- The part is the fixed journal on which a small crank swings ±25° in a robot's suspension, and it keeps the crank from lifting off.
- It stands on an aluminium sill only 8 mm wide, with an M5 thread in its middle, 13 mm deep. An M5 × 25 cap screw from above is available.
- Datum: the sill's top. The crank with its plain plastic bush takes up 9.5 mm above it. The bush's bore is 12 mm; the hole it sits in is 14.
- A ball end on the crank keeps 17 mm from the axis.
- Loads: 720 N sideways in all, with 8.5 N m of tipping at the sill. It must not shift or rock.
- Dust and dew, no lubrication.
- Two a year.

A screw alone would rock in its thread, so the post is a sleeve that the M5 screw clamps hard on the sill. With about 7 kN of preload, friction at 0.15 holds 1,050 N against 720. On a sill 8 mm wide the post tips only above 7 kN × 4 mm = 28 N m, against 8.5.

The journal is 11.96 mm in diameter and 10 long, so the crank has 0.5 mm of end play and is never pinched. An 18 mm head overlaps the 14 mm hole by 2 mm all round and stays 8 mm from the ball end. The head is 5 mm high; with the 10 mm journal that leaves 10 mm of the 25 mm screw in the sill's thread.

The 5.1 mm bore lets the screw centre the post. Left sharp, the bore's upper edge fouls the fillet under the screw's head, which may be up to 5.7 mm across, 0.6 mm more than the bore: the head doesn't sit flat, and preload is lost as the edge gives way. So that edge has a chamfer of 0.45 mm at 45°, which opens it to 6 mm. The post is turned from 303 stainless: bare, smooth metal that runs dry on plastic and doesn't rust. Foot, journal and bore come from one chucking, so they are square to each other.

The part in build123d (millimetres):

```python
"""Rocker post. The rocker's journal. A screw through it clamps its foot on the sill, and its head keeps the rocker on."""

from build123d import *

LEAD_IN = 0.4
ROCKER_BUSH, ROCKER_POST_L, ROCKER_POST_HEAD = (12, 14, 9, 20, 1), 10, (18, 5)
SLEEVE_BORE = 5.1  # close round the M5 screw, which centres the post
BORE_CHAMFER = 0.45  # at the bore's upper edge, clears the fillet under the screw's head


def outline_of(plane, corners):
    """A polygon; a third number at a corner is its radius."""
    with BuildSketch(plane) as outline:
        with BuildLine():
            Polyline([corner[:2] for corner in corners], close=True)
        make_face()
        for u, v, radius in (corner for corner in corners if len(corner) == 3):
            fillet(outline.vertices().sort_by_distance((u, v, 0))[0], radius)
    return outline.sketch


def turned(corners, plane=Plane.XY, mode=Mode.ADD):
    """A section of (radius, height) corners, revolved about the plane's normal."""
    section = Plane(plane.origin, plane.x_dir, -plane.y_dir)
    revolve(outline_of(section, corners), Axis(plane.origin, plane.z_dir), mode=mode)


def stepped(steps, start=0, bore=0, edge=LEAD_IN):
    """The section of a shaft of (diameter, length) steps, chamfered at both ends."""
    corners, z = [], start
    for diameter, length in steps:
        corners += [(diameter / 2, z), (diameter / 2, z + length)]
        z += length
    first, last = corners[0][0], corners[-1][0]
    return [(bore / 2, start), (first - edge, start), (first, start + edge), *corners[1:-1], (last, z - edge), (last - edge, z), (bore / 2, z)]


ROCKER_POST_STEPS = [(ROCKER_BUSH[0] - 0.04, ROCKER_POST_L), ROCKER_POST_HEAD]

with BuildPart() as post:
    *section, (r, top) = stepped(ROCKER_POST_STEPS, bore=SLEEVE_BORE, edge=0.2)
    turned([*section, (r + BORE_CHAMFER, top), (r, top - BORE_CHAMFER)])

result = post.part
```
